Job: carry the waist drive on top of the robot's pelvis, and tie the pelvis's two halves together. Datum: the pelvis's flat top, at the waist axis; x left, y back, z up.

The pelvis top measures 117 mm from front to back. It has M5 threads at x ±52, y ±36, two in each half. The waist drive is 112 across and stands upright on the axis. Its rear face has six M4 threads on a 106 mm circle, the first on the x axis. Keep the drive low, with its rear face at most 8 mm up.

A bench tether hooks on with two M6 shackles at x ±46, z 27.5, just inside the pelvis's front edge. It may pull forward with the robot's weight, 370 N in all.

The drive's peak torque is 127 N m. Outdoor use, dry. 100 a year.

The drive has to be screwed from below, yet the part lies flat on the pelvis, so those six M4 heads must be flush. That sets a plate 5 mm thick, with room for the countersinks and about 2.8 mm of straight hole. Peak torque puts 127 / (6 x 0.053) = 400 N on each screw.

A rim 2 mm high with a 112.2 bore centres the drive. It is 116 across, which leaves about 1 mm beside the M5 heads.

The two tether ears grow from the plate's front edge, 16 wide and 6 thick. Half the robot's weight at 22.5 mm above the plate gives 185 x 22.5 / 96 = 43 MPa, easy for 6061.

An 88 mm opening saves about 80 g and still leaves 4.5 mm beside the countersinks. Rim, plate and ears are milled from one block, so the ears need no screws.

CAD program (CadQuery, mm):

```python
"""Waist seat. Carries the waist drive and ties the pelvis together; the two ears take a tether.
The origin is on the hip axis, 58.5 under the pelvis's flat top."""

import cadquery as cq

CLEARANCE = {4: 4.5, 5: 5.5, 6: 6.6}  # ISO 273 medium
SUNK_HEAD = 2.24  # ISO 10642 head, in diameters
LEAD = 0.4  # lead-in chamfer
NEST = 0.2  # play of a large drive's housing in a link
LARGE_OD, LARGE_MOUNT, LARGE_REAR_CIRCLE = 112, 4, 106
MOUNT_ANGLE = 30
PELVIS_R = 58.5
SEAT_T, SEAT_SCREW, SEAT_EAR = 5, (52, 36), (46, 86)
WAIST_REAR = PELVIS_R + SEAT_T

r, top, (x, z) = PELVIS_R, WAIST_REAR, SEAT_EAR

plate = (
    cq.Workplane("XY", origin=(0, 0, r))
    .rect(2 * (r + 1.5), 2 * r)
    .extrude(SEAT_T)
    .edges("|Z")
    .fillet(6)
)
rim = (
    cq.Workplane("XY", origin=(0, 0, top))
    .circle(r - 0.5)
    .circle((LARGE_OD + NEST) / 2)
    .extrude(2)
)
ears = (
    cq.Workplane("XZ", origin=(0, -r, 0))
    .moveTo(x - 8, top)
    .lineTo(x + 8, top)
    .lineTo(x + 8, z)
    .threePointArc((x, z + 8), (x - 8, z))
    .close()
    .extrude(-6)
    .mirror("YZ", union=True)
)
seat = plate.union(rim).union(ears)

# tether holes
seat = (
    seat.copyWorkplane(cq.Workplane("XZ", origin=(0, -r, 0)))
    .pushPoints([(x, z), (-x, z)])
    .cskHole(CLEARANCE[6], CLEARANCE[6] + 2 * LEAD, 90, depth=6)
)

# bore and pelvis screws
seat = (
    seat.copyWorkplane(cq.Workplane("XY", origin=(0, 0, top)))
    .circle(44)
    .cutBlind(-SEAT_T)
)
seat = (
    seat.copyWorkplane(cq.Workplane("XY", origin=(0, 0, top)))
    .rect(2 * SEAT_SCREW[0], 2 * SEAT_SCREW[1], forConstruction=True)
    .vertices()
    .hole(CLEARANCE[5], SEAT_T)
)

# drive screws, sunk from below
seat = (
    seat.copyWorkplane(cq.Workplane("YX", origin=(0, 0, r)))
    .polarArray(LARGE_REAR_CIRCLE / 2, MOUNT_ANGLE, 360, 6)
    .cskHole(CLEARANCE[LARGE_MOUNT], SUNK_HEAD * LARGE_MOUNT, 90, depth=SEAT_T)
)

result = seat
```
